This block ties a landing leg into a drone's body. It stands between two plates 46 mm apart. Datum: the point where the leg's axis crosses the lower plate's top face, with y outboard. The leg is a 20 mm tube that leans 20 degrees, its upper end inboard. It ends 39 mm up its axis, and an M4 bolt crosses it 21 mm up, parallel to x. The lower plate has 4.5 mm holes at (±7, -24), the upper plate at (±7, 8). A side wall stands 17 mm outboard. In a hard landing the leg pushes up its axis with 2.2 kN and sideways at the block with 1 kN. It must be possible to change a bent leg. Outdoor use; 480 a year.

The push up the leg shouldn't hang on a 4 mm bolt, so the bore is blind and the tube's end bears on its floor. At least 5.7 mm of metal stays above it. The bolt only keeps the leg from dropping out; without it the leg can slide down out of the block.

The block is 26 by 46 mm in plan and as high as the gap, so both plates clamp on it and share the sideways load. It ends 15 mm outboard, clear of the wall. The 20.2 mm bore leaves 2.9 mm at each side and lets the leg slide in by hand.

The tapped holes follow the slant. The lower pair lies inboard and the upper pair outboard, where the leaning bore leaves solid metal for 11 mm drilled holes.

I mill it from 6061: squared and tapped from both ends, cross-drilled, then bored on a 20 degree fixture.

CAD program (build123d, mm):

```python
"""Leg socket. Stands between the plates; the leg's axis leaves its underside at the origin, and +y is outboard."""

import math
from build123d import *

CLEAR = {3: 3.4, 4: 4.5, 5: 5.5, 6: 6.6}
CORE = {3: 2.5, 4: 3.3, 6: 5.0}
ARM_Z = 630
PLATE_GAP = 46
FLOOR_Z = ARM_Z - PLATE_GAP / 2  # top of the lower plate
SPLAY = 20
LEG_D = 20
LEG_TOP = 666
LEG_BOLT = 648
SLEEVE_D = 36
SOCKET_W, SOCKET_IN, SOCKET_OUT, SOCKET_R, SOCKET_PLAY = 26, 31, 15, 3, 0.2
SOCKET_SCREW_X, SOCKET_LOW_Y, SOCKET_TOP_Y, SOCKET_TAP, SOCKET_DRILL = 7, -24, 8, 8.3, 11
SKID_Z = SLEEVE_D / 2
COS = math.cos(math.radians(SPLAY))
SOCKET_AT = (FLOOR_Z - SKID_Z) / COS
DOWN = (Align.CENTER, Align.CENTER, Align.MAX)
TO_X = Rot(0, 90, 0)
FLIP = Rot(180, 0, 0)


def blind_thread(size, thread, drill):
    """What a tapped blind hole takes away, down from z = 0."""
    with BuildPart(mode=Mode.PRIVATE) as hole:
        Cylinder(size / 2, thread, align=DOWN)
        Cylinder(CORE[size] / 2, drill, align=DOWN)
    return hole.part


along_leg = Rot(SPLAY, 0, 0)
with BuildPart() as socket:
    with BuildSketch():
        with Locations((0, (SOCKET_OUT - SOCKET_IN) / 2)):
            RectangleRounded(SOCKET_W, SOCKET_IN + SOCKET_OUT, SOCKET_R)
    extrude(amount=PLATE_GAP)
    with Locations(along_leg * Pos(0, 0, LEG_TOP - SOCKET_AT)):
        Cylinder((LEG_D + SOCKET_PLAY) / 2, 2 * PLATE_GAP, align=DOWN, mode=Mode.SUBTRACT)
    with Locations(along_leg * Pos(0, 0, LEG_BOLT - SOCKET_AT) * TO_X):
        Hole(CLEAR[4] / 2)
    hole = blind_thread(4, SOCKET_TAP, SOCKET_DRILL)
    for x in (-SOCKET_SCREW_X, SOCKET_SCREW_X):
        with Locations(Pos(x, SOCKET_TOP_Y, PLATE_GAP), Pos(x, SOCKET_LOW_Y, 0) * FLIP):
            add(hole, mode=Mode.SUBTRACT)

result = socket.part
```
